- Job: block the throttle lever of a hand-held air tool until a finger tips this part 90° forward.
- Origin: the 3 mm spring pin that it turns on, fixed in the lever (free size up to 3.5 mm, squeezed to 3 mm at its ends). x runs back along the lever, y up, square to it.
- Lever web: y = 3.3 to 4.8, with a slot 3.4 mm wide from x = −17.5 to 2.5.
- Released, the lever rises 18.5° towards the front, and a level pad 8 mm wide lies 13.7 mm vertically below the pin, from 6 mm ahead of it to 18 mm behind.
- After a squeeze, the throttle valve's spring lifts the lever only until the pin is 12.3 mm above the pad. From there the return springs must lift it through this part.
- The blocked lever may drop 1 mm at the pin. Unblocked, it must stop on this part with the pin 3 mm above the pad.
- A 100 N squeeze brings 140 N up from the pad.
- Two return springs of 0.6 mm wire hook behind the part, 5.4 and 6.6 mm below the pin, against x = 2.5.
- Yearly need: 5,000.

One flat outline does every job, so the catch is blanked from 3 mm DC01 strip, which leaves 0.2 mm a side in the slot. The hole is 3.4 mm, as the spring pin can open a little between its squeezed ends; free turning is to be tested. Only 1.3 mm of metal surrounds it at the hub, too little to punch, so it is drilled.

The leg reaches 13.4 mm, and its sole is an arc about the pin, so with the lever fully up it clears the pad by 0.3 mm. After a squeeze the pin is only 12.3 mm above the pad: the foot meets it, and the return springs must slide the foot home and lift the lever 13.4 − 12.3 = 1.1 mm. If it sticks there, the lever stays unblocked, so this return is to be tested too, with the lever on top. On the sloping lever its foot lands 1.8 mm ahead of the pin. A squeeze therefore turns the catch harder against the slot's rear end instead of folding it. The leg is about 4.1 mm wide at its slimmest: 140 N / (4.1 × 3) = 11 MPa.

The hub's 3 mm radius is the lever's end stop. The round head stands 11 mm above the lever for the finger. Folded, it reaches 15.9 mm forward and lies within the slot.

CAD program (CadQuery, mm):

```python
"""Safety catch."""

from math import cos, hypot, radians, sin, sqrt
import cadquery as cq


def polar(r, angle):
    return r * cos(radians(angle)), r * sin(radians(angle))


def meet_circle(start, end, r):
    """Where the line from start towards end leaves the circle of radius r about the pin."""
    dx, dy = end[0] - start[0], end[1] - start[1]
    a = dx**2 + dy**2
    b = start[0] * dx + start[1] * dy
    c = hypot(*start) ** 2 - r**2
    t = (-b + sqrt(b**2 - a * c)) / a
    return start[0] + t * dx, start[1] + t * dy


LEVER_PIN_D = 3
PIN_PLAY = 0.4
CATCH_T = 3
CATCH_HUB_R = 3
CATCH_NECK = 2.5
CATCH_HEAD, CATCH_HEAD_R = (1, 12.4), 3.5
CATCH_LEG, CATCH_TOE, CATCH_HEEL, CATCH_KNEE, CATCH_FOOT_R = 13.4, -0.8, 3.4, -7, 1  # its sole is an arc about the pin, which clears the pad once the lever is fully up

toe = meet_circle((-CATCH_NECK, 0), (CATCH_TOE, -CATCH_LEG), CATCH_LEG)
heel = meet_circle((CATCH_NECK, CATCH_KNEE), (CATCH_HEEL, -CATCH_LEG), CATCH_LEG)
leg = (
    cq.Workplane("XY")
    .moveTo(-CATCH_NECK, 0)
    .lineTo(*toe)
    .threePointArc((0, -CATCH_LEG), heel)
    .lineTo(CATCH_NECK, CATCH_KNEE)
    .lineTo(CATCH_NECK, 0)
    .close()
    .extrude(CATCH_T)
    .edges("|Z")
    .filter(lambda e: e.Center().y < CATCH_KNEE - 1)
    .fillet(CATCH_FOOT_R)
)

hub = cq.Workplane("XY").circle(CATCH_HUB_R).extrude(CATCH_T)

x, y = CATCH_HEAD
dx, dy = polar(CATCH_HEAD_R, -25)
head = (
    cq.Workplane("XY")
    .moveTo(-CATCH_NECK, 0)
    .lineTo(CATCH_NECK, 0)
    .lineTo(CATCH_NECK, y - 5.5)
    .lineTo(x + dx, y + dy)
    .threePointArc((x, y + CATCH_HEAD_R), (x - CATCH_HEAD_R, y))
    .close()
    .extrude(CATCH_T)
)

pin_hole = cq.Workplane("XY").circle((LEVER_PIN_D + PIN_PLAY) / 2).extrude(CATCH_T)

result = leg.union(hub).union(head).cut(pin_hole)
```
